Design the straight member between the two end fittings of a robot's upper arm, 25 a year, for indoor use. The fittings' shoulders are 86 mm across and face each other 223 mm apart, and from each an 80.88 mm spigot reaches 22 mm inward, to be bonded for good. The member carries 212 N m in bending or torsion, should bend as little as its weight allows, takes hose clamps round its outside, and must leave 60 mm clear inside for leads.

For stiffness at low weight, the metal belongs as far out as the 86 mm shoulders allow. I use 6061 tube, 86 mm outside with a 3 mm wall, sawn a little too long. The plain round outside suits the clamps, and the 80 mm bore passes the leads.

In the lathe each end is faced square, to 223 mm overall, and in the same setting bored to 81 mm, which leaves 0.06 mm of adhesive all round the spigot. These seats are 23 mm deep, 1 mm more than the spigots, so the shoulders meet the tube's ends and set the arm's length. A chamfer at each mouth leads the spigot in.

The bored ends are the weakest section, with a 2.5 mm wall. There 212 N m of bending gives 212,000 / 13,300 = 16 MPa, so stiffness decides the size and strength doesn't.

The part in build123d (millimetres):

```python
"""Upper arm tube."""

from types import SimpleNamespace
from build123d import *

UPPER_ARM = 425
LEAD = 0.5


def columns(**table):
    """One set of named sizes for each column of a table."""
    return [SimpleNamespace(**dict(zip(table, column))) for column in zip(*table.values())]


LARGE_RING, FOREARM_RING, SMALL_RING = RINGS = columns(
    band=(14, 14, 8),
    band_d=(116, 100, 77),
    neck=(110, 94, 72),  # under the band
    socket=(98, 82, 62),
    lip=(6, 6, 5.5),  # the neck's end face
    spigot=(12, 12, 8.5),
    room=(94, 78, 59),  # the cored passage behind the socket
    screw=(4, 4, 3),
    screw_length=(12, 12, 10),
    screws=(8, 8, 8),
    screw_z=(0, 0, 0.8),
    pin=(5, 5, 3),  # twice as long as thick, and half of it in the spigot
    pin_z=(2, 2, 2.5),
)
LARGE, SMALL = columns(
    name=("Large", "Small"),
    ring=(LARGE_RING, SMALL_RING),
    # housing
    d=(116, 77),
    end=(7.5, 4.5),
    port_d=(113, 75),
    blend=(12, 8),
    rim=(34.5, 26),  # the slanted rim, above the port's axis
    rim_slope=(24, 16),
    rim_wall=(4, 3.5),
    deck=(72, 59),  # the face that carries the bearing plate
    # cap: its crown above the port's axis, and how full its shoulder is (2 would be an ellipse)
    crown=(72.5, 64),
    fullness=(3.4, 5.2),
    cap_wall=(2.5, 2),
    # lip ring between housing and output flange
    seal_d=(112, 73), seal_z=(7.5, 6), collar=(104, 66), collar_top=(11, 9),
    # strain-wave gear with crossed-roller bearing, and its two bolt circles
    gear=("SHG-25-100-2SO", "SHF-14-100-2SO"), gear_d=(110, 70), gear_face=(12, 10), gear_foot=(16, 12.5), gear_back=(40, 28), gear_seat=(44, 31.5),
    spline_d=(85, 50), spline_top=(25, 20), teeth_d=(63.5, 35.6), race_d=(89, 54),
    gear_screw=(4, 3), gear_screw_length=(40, 30), gear_circle=(102, 64), gear_screws=(12, 8),
    flange_circle=(77, 44), flange_screw_length=(16, 12), flange_screws=(16, 8), flange_web=(8, 6),
    wave_bore=(28, 17), wave_top=(28, 22),
    # lip ring on the rotor shaft, in the plate that shuts the gear's grease in
    shaft_seal_bore=(32, 20), shaft_seal_d=(42, 26),
    # frameless motor
    stator_d=(94, 50), stator_bore=(59, 30), stack=((51, 65), (39, 52)), winding_d=(90, 47), rotor_bore=(40, 20),
    # rotor bearings, hollow shaft and cable tube
    bearing=("6805", "6802"), bearing_bore=(25, 15), bearing_d=(37, 24), bearing_width=(7, 5), inner_ring=(28.8, 17.9),
    shaft_bore=(22, 12), tube_stock=(21, 11), tube_d=(20, 10), tube_bore=(17, 8), dish=(3, 1.5),
    # the cable tube's own bearing, in the top of the brake hub
    tube_bearing=("6704", "6700"), tube_bearing_d=(27, 15), tube_inner_ring=(22, 11.4),
    # bearing plate, and its window for the motor's wires and their plug
    plate=(5, 5), plate_d=(106, 67), plate_screw=(3, 2.5), plate_screw_length=(10, 10), plate_circle=(100, 59),
    lead_radius=(38, 19), window=((26, 11), (12, 7)),
    # brake and encoders
    star_d=(50, 29), star=(2.5, 2), star_bore=(30, 18), star_hub=(38, 22), star_arm=(6, 4.5), encoder_d=(39, 26),
    solenoid=((22, 12, 12), (15, 10, 10)), unit_screw=(2.5, 2),
    pin_force=((0.3, 0.6), (0.15, 0.3)),  # newtons on the solenoid's pin, engaged and pulled back
    # The star is gripped between two bronze washers by a disc spring: (sheet, free height, fitted height, newtons).
    # At a friction of 0.15 it slips at 2.1 and 0.33 N m, which is 212 and 33 at the joint: over the peak torque, and under the gears' momentary 369 and 54.
    brake_spring=((0.7, 1.5, 1, 410), (0.35, 0.8, 0.5, 110)),
    # retaining rings on the brake hub (DIN 471) and in the bearing plate: thickness, and depth of the groove
    clip=(1.5, 1.2), clip_groove=(0.7, 0.5),
    # drive board on three posts
    post_radius=(44, 26.5), post=(27, 23), post_stud=(5, 4), cap_post=(18, 15), post_flats=(5.5, 5), board_d=(98, 61), board_hole=(20, 12),
    # sockets on the board: (kind, ways, angle, radius); port and centre stand between their two power contacts
    sockets=(dict(port=("ZH", 3, 34, 33), centre=("ZH", 3, 125, 20), motor=("VH", 6, 270, 32), brake=("PH", 2, 90, 39), encoder=("PH", 6, 180, 39)),
             dict(port=("ZH", 3, 40, 20), centre=("ZH", 3, 130, 14), motor=("XH", 3, 300, 17), brake=("PH", 2, 88, 22.5), encoder=("PH", 6, 188, 22))),
    wire=(2.4, 1.8), motor_wire=(1.5, 1.2),
    # N m at the joint. Large: the motor's 1.6 and 1.9, times 101 and 0.78; its gear bears 140 and 204. Small: the gear's own limits.
    rated=(125, 11), peak=(150, 28),
)
ARM_HOUSING = SimpleNamespace(size=LARGE, height=66, port=67)
UPPER_TUBE = 86
TUBE_WALL = 3
SEAT_WALL = 2.5
FLARE_END = 34
TUBE_SPIGOT = 22
UPPER_SPAN = UPPER_ARM - 2 * ARM_HOUSING.port


def section(*corners):
    """Half the section of a round piece, from corners (diameter, z). A third number chamfers the corner, or rounds it if negative."""
    with BuildSketch(Plane.XZ) as half:
        Polygon(*[(d / 2, z) for d, z, *_ in corners], align=None)
        for d, z, size in (c for c in corners if len(c) == 3):
            corner = half.vertices().sort_by_distance((d / 2, z, 0))[0]
            if size > 0:
                chamfer(corner, size)
            else:
                fillet(corner, -size)
    return half.sketch


d = UPPER_TUBE
length = UPPER_SPAN - 2 * FLARE_END

seat, bore, depth = d - 2 * SEAT_WALL, d - 2 * TUBE_WALL, TUBE_SPIGOT + 1
with BuildPart() as part:
    revolve(section((seat, 0, LEAD), (d, 0), (d, length), (seat, length, LEAD), (seat, length - depth), (bore, length - depth - 1), (bore, depth + 1), (seat, depth)))

result = part.part
```
